When a robot couples to a cart, a sprung saddle presses up under the cart and takes part of its weight. Heights are from the underside of the crossbar that carries it.

- Guide: a bush of 12 mm bore in the crossbar, from 1 mm below to 14 mm above the datum.
- Spring: 48 mm outside, 4 mm wire, 5.25 coils in all, 68 mm free, 9.4 N/mm. It stands in a pocket at 6.9 mm.
- The cart's flat underside is at 47.5 mm and must be pressed with about 295 N. From there the saddle moves 8 mm down and 30 mm up, with a stop at each end.
- It passes a 52 mm hole in the deck. With the crossbar lowered, the deck's top is at 61.6 mm and a battery's top 10.1 mm below the datum.
- Someone may then step on it. It must not reach the battery.
- 20 a year.

Stepping on it settles the head. At 56 mm it is wider than the deck's 52 mm hole, so it lands on the deck. At 14 mm thick it lands early enough to keep the stem's tip 3.3 mm above the battery.

A solid head of that thickness would leave the spring 18.6 mm at the bottom of its travel, less than its 21 mm when closed. So a ring-shaped nest, 38 to 50 mm across and 10 mm deep, takes the spring into the head. It then has 28.6 mm at the lowest point, and 36.6 mm under the cart, which gives the 295 N.

The 11.95 mm stem slides in the bush. A 20 mm shoulder stops it going down, and a clip in a 9 mm groove stops it going up. The saddle is turned from stainless bar, since its top lies open to mop water, and the nest is milled afterwards.

The part in FreeCAD (millimetres):

```python
"""Saddle. Presses up under the middle of the cart, behind the axle, so that the base's rear castors stay down in braking. z = 0 is its top, which lies 47.5 above the crossbar's underside when it presses on the cart."""

import FreeCAD as App
import Part
from FreeCAD import Vector

T12 = 1.21
T30 = 3.04
T48 = 4.76
EDGE_BREAK = 0.3  # on the head's lower edge
CAB_Z = 380
TUBE = 34.925
TUBE_Z = CAB_Z - T12 - TUBE
DECK_TOP = 315
DECK_Z = DECK_TOP - T48
BAR_T = 15.875
BAR_Z = DECK_Z - 1 - BAR_T
ROD_D = 12
SADDLE_Z = TUBE_Z - T30
SADDLE_T = 4
SADDLE_RANGE = (-8, 30)
SADDLE_HEAD_D, SADDLE_HEAD_H, SADDLE_NEST = 56, 14, (38, 50)  # trodden on with the crossbar lowered, the head lands on the deck before the stem reaches the battery


def turned(*points):
    """Revolves the profile of (diameter, z) points about z."""
    profile = [Vector(d / 2, 0, z) for d, z in points]
    face = Part.Face(Part.makePolygon(profile + profile[:1]))
    return face.revolve(Vector(0, 0, 0), Vector(0, 0, 1), 360)


def ring(inner_d, outer_d, z, height):
    base = Vector(0, 0, z)
    return Part.makeCylinder(outer_d / 2, height, base).cut(Part.makeCylinder(inner_d / 2, height, base))


CLIP_D = 9


def groove(d, span):
    return ring(d, 3 * d, span[1], span[0] - span[1])


SADDLE_CLIP, SADDLE_NECK = BAR_Z - 1 - SADDLE_RANGE[1] - SADDLE_Z, BAR_Z + 14 - SADDLE_RANGE[0] - SADDLE_Z
SADDLE_GROOVE = (SADDLE_CLIP, SADDLE_CLIP - 1.15)
SADDLE = [(ROD_D - 2, SADDLE_CLIP - 4), (ROD_D - 0.05, SADDLE_CLIP - 3), (ROD_D - 0.05, SADDLE_NECK), (20, SADDLE_NECK), (20, -SADDLE_HEAD_H),
          (SADDLE_HEAD_D - 2 * EDGE_BREAK, -SADDLE_HEAD_H), (SADDLE_HEAD_D, EDGE_BREAK - SADDLE_HEAD_H), (SADDLE_HEAD_D, -1), (SADDLE_HEAD_D - 2, 0)]

saddle = turned((0, SADDLE[0][1]), *SADDLE, (0, 0))
saddle = saddle.cut(groove(CLIP_D, SADDLE_GROOVE))
saddle = saddle.cut(ring(*SADDLE_NEST, -SADDLE_HEAD_H, SADDLE_HEAD_H - SADDLE_T))  # the spring's nest

result = saddle.removeSplitter()
Part.show(result)
```
